- Front plate of a measuring head under a lifting hood. It guards a light detector from the hands that draw out filter slides just below it.
- Datum: lower edge of the upright face that carries the plate, at its middle. This face is 91 mm wide and 39 mm high.
- The face has four M4 threads, 9 mm deep: two at 9 mm up and two at 32 mm up, each pair 50 mm apart. Seen from the front, their middle is 0.5 mm left of the datum.
- The slides' grips pass beneath, 1 mm under the datum.
- The detector stands 47 mm behind the face; with its plug it ends 137 mm up.
- With the head raised, the hood's inside slopes back over it: 37 mm in front of the face at 77 mm up, 8 mm behind it at 136 mm, 62 mm behind at 188 mm.
- A hand may push the top edge back with 50 N.
- 200 a year; it is in plain view when the hood is open.

The plate should reach a little higher than the detector's plug, but at 136 mm the hood is already behind the mounting face, so an upright plate would strike it. From 49 mm up it therefore leans back by 15 degrees. It ends 145 mm up, inside the hood and still about 20 mm in front of the detector.

One shallow bend in 3 mm 5052 sheet does this, at an inside radius of one thickness. The lower edge stays on the datum, so the grips pass freely.

Four M4 screws hold it to the face. A push on the top bends it most over the face's upper edge, where a 4.5 mm hole leaves 85.5 mm of width: 50 x 106 / (85.5 x 3² / 6) = 41 MPa, under a third of the sheet's yield strength.

The top is cut to a gable with rounded corners, and a second 4.5 mm hole sits near its tip. The plate is tumbled to take off sharp edges, then anodised dark.

The part in FreeCAD (millimetres):

```python
"""Head cover. The gabled front plate, whose upper part leans back. Its origin is on the front, where the bend begins, 49 mm above the brief's datum and, seen from the front, 0.5 mm left of it; y points up and z to the back."""

import FreeCAD as App
import Part
from FreeCAD import Vector


def grid(x, y, dx, dy):
    return sorted({(x + i * dx / 2, y + j * dy / 2) for i in (-1, 1) for j in (-1, 1)})


FACE_T = 3
FACE_HALF = 45
FACE_LOW = 317
FACE_BEND = 366
FACE_LEAN = 15
FACE_BOLTS = grid(0, 337.5, 50, 23)
CLEAR = {3: 3.4, 4: 4.5, 5: 5.5, 6: 6.6, 8: 8.4}


def rods(points, d, length):
    """Upright cylinders that stand on z = 0 at each point."""
    return [Part.makeCylinder(d / 2, length, Vector(x, y, 0)) for x, y in points]


def upright(shape, y0, y1):
    """The upright edges of a plate that lie between two y limits."""
    return [e for e in shape.Edges
            if abs(e.CenterOfMass.z - FACE_T / 2) < 0.01 and y0 < e.CenterOfMass.y < y1]


FACE_AXIS = (Vector(0, 0, 2 * FACE_T), Vector(1, 0, 0))

# The gable, drawn flat and then leaned back
outline = [(FACE_HALF, 0), (FACE_HALF, 68), (16, 98), (-16, 98), (-FACE_HALF, 68), (-FACE_HALF, 0)]
wire = Part.makePolygon([Vector(x, y, 0) for x, y in outline + outline[:1]])
gable = Part.Face(wire).extrude(Vector(0, 0, FACE_T))
gable = gable.makeFillet(4, upright(gable, 1, 99))
gable = gable.cut(rods([(0, 85)], CLEAR[4], FACE_T)[0])
gable = gable.rotated(FACE_AXIS[0], FACE_AXIS[1], FACE_LEAN)

# The upright part, with its lower corners rounded
low = FACE_LOW - FACE_BEND
plate = Part.makeBox(2 * FACE_HALF, -low, FACE_T, Vector(-FACE_HALF, low, 0))
plate = plate.makeFillet(2, upright(plate, low - 1, low + 1))

# The bend between them
end = max(plate.Faces, key=lambda f: f.CenterOfMass.y)
bend = end.revolve(FACE_AXIS[0], FACE_AXIS[1], FACE_LEAN)

cover = plate.multiFuse([bend, gable]).removeSplitter()
cover = cover.cut(rods([(x, z - FACE_BEND) for x, z in FACE_BOLTS] + [(0, -10)], CLEAR[4], FACE_T))

result = cover
Part.show(result)
```
